Left post of a desktop 19-inch rack, leaning back 10°. Datum: x inward from the leg's wall, y back from the equipment's mounting plane, z up the post, in mm.

- Eight units of 44.45 from z = 51.5, each with 9.5 square holes at 6.35, 22.23 and 38.1, centred on x = 17.45. Equipment fills the space beyond x = 24.6.
- The same holes facing sideways for cable guides; places for 16 mm straps.
- Cross member in front: 6.6 holes at x = 15.5, z = 16 and 36.
- Leg wall: 6.6 holes at y = 20, z = 19 and 39.
- Leg floor: z = 4.4 at y = 0, rising 10° rearwards, with a 1.5 radius at the wall.
- A shelf at z = 413.
- 245 N vertical at y = 100, z = 229; the lean must hold with slack M6 screws.
- Buyers own only a screwdriver.
- 3,000 a year, indoors, bonded to its neighbours.

Slack screws must not let the post fall back, so it needs its own stop. The rear flange ends in a heel cut at 10°, which lies flat on the leg's floor 30 mm behind the side screws. The load makes 245 N x 114 mm = 28 N m, so the heel takes about 930 N.

A 14 mm step carries that flange inward, clear of the leg's bend radius, and gives the side-facing holes their own face. The web is 40 mm deep and the whole post 58 mm. At the weakest row of holes, 25 N m / 1,040 mm³ = 24 MPa.

The post is 2 mm DC01, turret punched because one square tool makes all 48 square holes, then folded in three bends. Squares are punched 9.6 mm to allow for powder, and the screwed faces are masked. Four 8.7 mm holes take self-clinching M6 nuts, so no spanner is needed. Paired 21 x 7 mm slots take the straps.

CAD program (CadQuery, mm):

```python
"""Upright left."""

from math import cos, radians, sin, tan
import cadquery as cq

T = 2.0
BEND_R = 1.5  # inside radius of every bend
BEND_OUT = BEND_R + T
WIDTH = 504
LEAN = 10
SIN, COS, TAN = sin(radians(LEAN)), cos(radians(LEAN)), tan(radians(LEAN))
FLOOR_TOP = 2 * T
WEB_X = WIDTH / 2 - T  # where an upright's web meets a leg's wall
U, UNITS = 44.45, 8
COLUMNS, OPENING = 465.1, 450.8
SQUARE, SQUARE_PITCH = 9.6, 15.875  # 9.5 once coated; three holes about the middle of each unit
NOTCH_D = 4  # marks the middle hole of a unit
FIRST_U = 51.5
TICK_L, TICK_W, TICK_DEPTH, TICK_IN = 5.5, 1, 0.2, 8.75  # line at the top of each unit, struck in and not printed
FRONT_W = WEB_X - OPENING / 2
WEB_D, STEP_W, REAR_W = 40, 14, 20
POST_D = WEB_D - T + REAR_W
POST_TOP, POST_CORNER = FIRST_U + UNITS * U + 2, 4
FRONT_HOLE_IN = WEB_X - COLUMNS / 2
REAR_HOLE_BACK = POST_D - (COLUMNS - OPENING) / 2  # as far from the edge as the front holes
SLOT_L, SLOT_W, SLOT_ROWS, SLOT_PITCH = 21, 7, 4, 2 * U
SLOT_FIRST, SLOT_PAIR = FIRST_U + 41, 17
SLOT_BACKS = ((WEB_D - SLOT_PAIR) / 2, (WEB_D + SLOT_PAIR) / 2)
FRONT_END, REAR_END = 7, 13  # lower ends of front flange and step; the web clears the leg's inside radius
HEEL_START = (REAR_END * COS - FLOOR_TOP) / SIN - T
HEEL_TOP = REAR_END + (POST_D - HEEL_START) * TAN
SCREW_PITCH = 20
FRONT_SCREW_X, FRONT_SCREW_UP = 234.5, 16
SIDE_SCREW_BACK, SIDE_SCREW_UP = WEB_D / 2, 19
FRONT_SCREW_UPS = (FRONT_SCREW_UP, FRONT_SCREW_UP + SCREW_PITCH)
SIDE_SCREW_UPS = (SIDE_SCREW_UP, SIDE_SCREW_UP + SCREW_PITCH)
NUT_HOLE = 8.7
UNIT_MIDDLES = [FIRST_U + (n + 0.5) * U for n in range(UNITS)]
SQUARE_UPS = [middle + n * SQUARE_PITCH for middle in UNIT_MIDDLES for n in (-1, 0, 1)]


def cage_nut_holes(plane, at):
    """A column of square holes; the middle one of each unit is notched on the side toward the bend."""
    squares = plane.pushPoints([(at, up) for up in SQUARE_UPS]).rect(SQUARE, SQUARE).extrude(-T)
    notches = plane.pushPoints([(at - SQUARE / 2, up) for up in UNIT_MIDDLES]).circle(NOTCH_D / 2).extrude(-T)
    return squares.union(notches)


upright = (
    cq.Workplane("XY")
    .moveTo(FRONT_W, 0)
    .lineTo(BEND_OUT, 0)
    .tangentArcPoint((0, BEND_OUT), relative=False)
    .lineTo(0, WEB_D - BEND_OUT)
    .tangentArcPoint((BEND_OUT, WEB_D), relative=False)
    .lineTo(STEP_W - BEND_OUT, WEB_D)
    .tangentArcPoint((STEP_W - T, WEB_D + BEND_R), relative=False)
    .lineTo(STEP_W - T, POST_D)
    .lineTo(STEP_W, POST_D)
    .lineTo(STEP_W, WEB_D + BEND_R)
    .tangentArcPoint((STEP_W - BEND_OUT, WEB_D - T), relative=False)
    .lineTo(BEND_OUT, WEB_D - T)
    .tangentArcPoint((T, WEB_D - BEND_OUT), relative=False)
    .lineTo(T, BEND_OUT)
    .tangentArcPoint((BEND_OUT, T), relative=False)
    .lineTo(FRONT_W, T)
    .close()
    .extrude(POST_TOP)
)
upright = upright.faces(">Z").edges(">X or >Y").fillet(POST_CORNER)

# lower end
upright = upright.cut(
    cq.Workplane("YZ")
    .polyline([(0, 0), (POST_D, 0), (POST_D, HEEL_TOP), (HEEL_START, REAR_END), (WEB_D - BEND_OUT, REAR_END),
               (BEND_OUT, FRONT_END), (0, FRONT_END)])
    .close()
    .extrude(FRONT_W)
)

# front flange
front = cq.Workplane("XZ")
upright = upright.cut(cage_nut_holes(front, FRONT_HOLE_IN)).cut(
    front.pushPoints([(WEB_X - FRONT_SCREW_X, up) for up in FRONT_SCREW_UPS]).circle(NUT_HOLE / 2).extrude(-T)
)

# unit lines
upright = upright.cut(
    front.pushPoints([(TICK_IN, up + U / 2) for up in UNIT_MIDDLES]).rect(TICK_L, TICK_W).extrude(-TICK_DEPTH)
)

# web
web = cq.Workplane("YZ")
upright = upright.cut(
    web.pushPoints([(back, SLOT_FIRST + n * SLOT_PITCH) for back in SLOT_BACKS for n in range(SLOT_ROWS)])
    .slot2D(SLOT_L, SLOT_W, 90)
    .extrude(T)
).cut(
    web.pushPoints([(SIDE_SCREW_BACK, up) for up in SIDE_SCREW_UPS]).circle(NUT_HOLE / 2).extrude(T)
)

# rear flange
rear = cq.Workplane("YZ", origin=(STEP_W, 0, 0))
upright = upright.cut(cage_nut_holes(rear, REAR_HOLE_BACK))

result = upright
```
